The gate of a picker's basket hangs on two hinges 359 mm apart, and this is the basket's half of one. Take the hinge line as zero, x to the right and y into the basket. The basket's upright 25 mm tube stands at (-38, 20). The gate's own 25 mm tube is at (-23, -20) when shut and swings outward round the hinge line; it must be stopped at 100 degrees. An M10 bolt is the hinge pin, and the gate's leaf rests on top over a 20 mm washer. Weight and a leaning picker come to 400 N at the gate's far end, 667 mm away. 600 a year, outdoors.

One flat plate can be both hinge and stop, so it is laser-cut from 6 mm S235 and welded to the tube. It has a 10.3 mm hole for the bolt and two 25 mm round seats in its edge. The first fits the basket's tube and places the leaf for welding. The second is at (23.7, -19.2), where the gate's tube arrives after 100 degrees, so the tube lands in a hollow and not on a corner.

In between, the tube sweeps past 18 mm from the hinge line. The edge there stays within about 15 mm, which still supports the washer.

If one leaf carries all the weight, 400 N x 26 mm on 102 mm³ gives 102 MPa just off the weld. The tilting gate also pulls sideways with 743 N and adds 67 MPa. That makes about 170 MPa, under the 235 MPa yield but not by much.

CAD program (build123d, mm):

```python
"""Post leaf."""

from functools import cache
from build123d import *

KNUCKLE_BORE = 10.3
LEAF_T = 6
SUPPORT_Y = -160
BASKET_X = 307
BASKET_POST = (40, 40, 2)
BASKET_FRONT = SUPPORT_Y - BASKET_POST[1]
RAIL_TUBE = (25, 2)
LEG_YS = (-650, BASKET_FRONT - RAIL_TUBE[0] / 2)
GATE_Y = -690
GATE_X = 322
GATE_SWING = 100
GATE_AXIS = (345, -670)
POST_LEAF = [(-46, 8), (-8, -13, 10), (8, -11, 4), (12, -8), (24, -18), (39, -14, 2), (30, 14, 10), (-40, 14)]


def contour(corners, plane=Plane.XY):
    with BuildSketch(plane) as sketch:
        Polygon(*[corner[:2] for corner in corners], align=None)
        for x, y, radius in (corner for corner in corners if len(corner) == 3):
            fillet(sketch.vertices().sort_by_distance((x, y, 0))[0], radius)
    return sketch.sketch


def plate(corners, thickness, holes=()):
    """Laser-cut plate about its middle plane; holes are (x, y, diameter)."""
    with BuildPart() as part:
        extrude(contour(corners), thickness / 2, both=True)
        for x, y, diameter in holes:
            with Locations((x, y)):
                Hole(diameter / 2)
    return part.part


def stile_from_hinge(angle):
    """The middle of the gate's hinge stile, seen from the hinge axis, with the gate so far open."""
    spot = Vector(GATE_X - GATE_AXIS[0], GATE_Y - GATE_AXIS[1]).rotate(Axis.Z, angle)
    return spot.X, spot.Y


@cache
def make_post_leaf():
    seats = [(BASKET_X - GATE_AXIS[0], LEG_YS[0] - GATE_AXIS[1]), stile_from_hinge(GATE_SWING)]  # the second stops the open gate
    return plate(POST_LEAF, LEAF_T, [(0, 0, KNUCKLE_BORE), *[(x, y, RAIL_TUBE[0]) for x, y in seats]])


result = make_post_leaf()
```
